To release its tool, a milling spindle has a hydraulic ring piston at the rear. This part houses it. Distances run forward from the floor of the rear plate's recess.
- Recess: 74 mm across, 4 mm deep. Six M5 screws come through the plate on a 65 mm circle, at 60 degree pitch.
- Piston: head 49.96 mm across, from 1.5 to 14, with an O-ring in its rim and a 36 mm step behind, which rests on the floor; a 29.96 mm rod leaves forward, and a tail as thick leaves rearward, sealed in the plate. It goes in from the rear and must stop after 8 mm.
- Return spring: 45 mm outside, 5 mm wire, 44 mm long at rest, ahead of the head; 0.85 kN at full stroke.
- Oil at 50 bar enters through the plate, behind the head. An O-ring 52 x 2 seals the joint.
- Room: 76 mm across, between wire holes, and 71 mm forward, where sensor brackets end.
- Half a million strokes.
- 300 a year.

A turned pot of 42CrMo4 with a ground bore suits 300 a year and half a million strokes. It is 73.96 mm outside, to centre in the plate, and 66 mm long.

The piston runs in a 50 mm bore with a flared mouth, so that its O-ring isn't cut on the way in. After 8 mm of travel a step to 46 mm stops the head, and the narrower part keeps the spring in line. An 8 mm floor carries the spring and guides the rod in a 30.05 mm bore; a 2.5 mm vent lets air in and out.

The wall is 12 mm thick, to make room for six M5 threads. At the seal, where these leave 4 mm, the oil causes 5 x 28 / 4 = 35 MPa. Pressure out to the joint's seal parts cylinder and plate with at most 5 x pi / 4 x (56² - 30²) = 8.8 kN, 1.5 kN a screw.

The part in OpenSCAD (millimetres):

```openscad
// Cylinder. z = 0 is its front face, and z runs rearward; the floor of the plate's recess lies at z = CYLINDER_L.

$fn = 96;

EDGE = 0.4;  // chamfer on turned edges
POINT = 140;
SLIP = 0.04;
M5 = [5, 0.8];
eps = 0.01;

function spaced(count, first = 0) = [for (k = [0 : count - 1]) first + 360 * k / count];

RETURN_SPRING = [45, 5, 44];
STROKE = 7;
PISTON_GAP = 1;
PISTON_D = 50;
PISTON_T = 14;
ROD_D = 30;
CYLINDER_D = 74;
CYLINDER_FLOOR = 8;
CYLINDER_CIRCLE = 65;
CYLINDER_SCREWS = spaced(6);
CYLINDER_L = CYLINDER_FLOOR + RETURN_SPRING[2] + PISTON_T;

// Like holes. Each place has its origin in the mouth and its z along the drill.
module axial(circle, angles, z = 0, way = 1) {
    for (a = angles)
        rotate([0, 0, a])
            translate([circle / 2, 0, z])
                rotate([0, 90 - 90 * way, 0])
                    children();
}

module drill(d, depth) {
    r = d / 2;
    rotate_extrude()
        polygon([[0, -eps], [r, -eps], [r, depth], [0, depth + r / tan(POINT / 2)]]);
}

module tapped(thread, depth) {
    drill(thread[0] - thread[1], depth + 2 * thread[1]);
    translate([0, 0, -eps])
        cylinder(d = thread[0], h = depth + eps);
}

// A turned piece, with the square outer corners chamfered.
module turned() {
    outside = (CYLINDER_D - SLIP) / 2;
    rod = (ROD_D + 0.05) / 2;
    spring = (RETURN_SPRING[0] + 1) / 2;
    spring_end = CYLINDER_L - PISTON_T - PISTON_GAP - STROKE;
    piston = PISTON_D / 2;
    recess = (PISTON_D + 6) / 2;

    rotate_extrude()
        polygon([
            [outside - EDGE, 0],
            [outside, EDGE],
            [outside, CYLINDER_L - EDGE],
            [outside - EDGE, CYLINDER_L],
            [recess + EDGE, CYLINDER_L],
            [recess, CYLINDER_L - EDGE],
            [recess, CYLINDER_L - 1.5],
            [piston + 0.6, CYLINDER_L - 1.5],
            [piston, CYLINDER_L - 2.5],
            [piston, spring_end],
            [spring + EDGE, spring_end],
            [spring, spring_end - EDGE],
            [spring, CYLINDER_FLOOR],
            [rod + EDGE, CYLINDER_FLOOR],
            [rod, CYLINDER_FLOOR - EDGE],
            [rod, EDGE],
            [rod + EDGE, 0]
        ]);
}

difference() {
    turned();

    // Screw threads
    axial(CYLINDER_CIRCLE, CYLINDER_SCREWS, CYLINDER_L, -1)
        tapped(M5, 9.5);

    // Vent
    axial(ROD_D + 5.5, [180])
        drill(2.5, CYLINDER_FLOOR + 1);
}
```
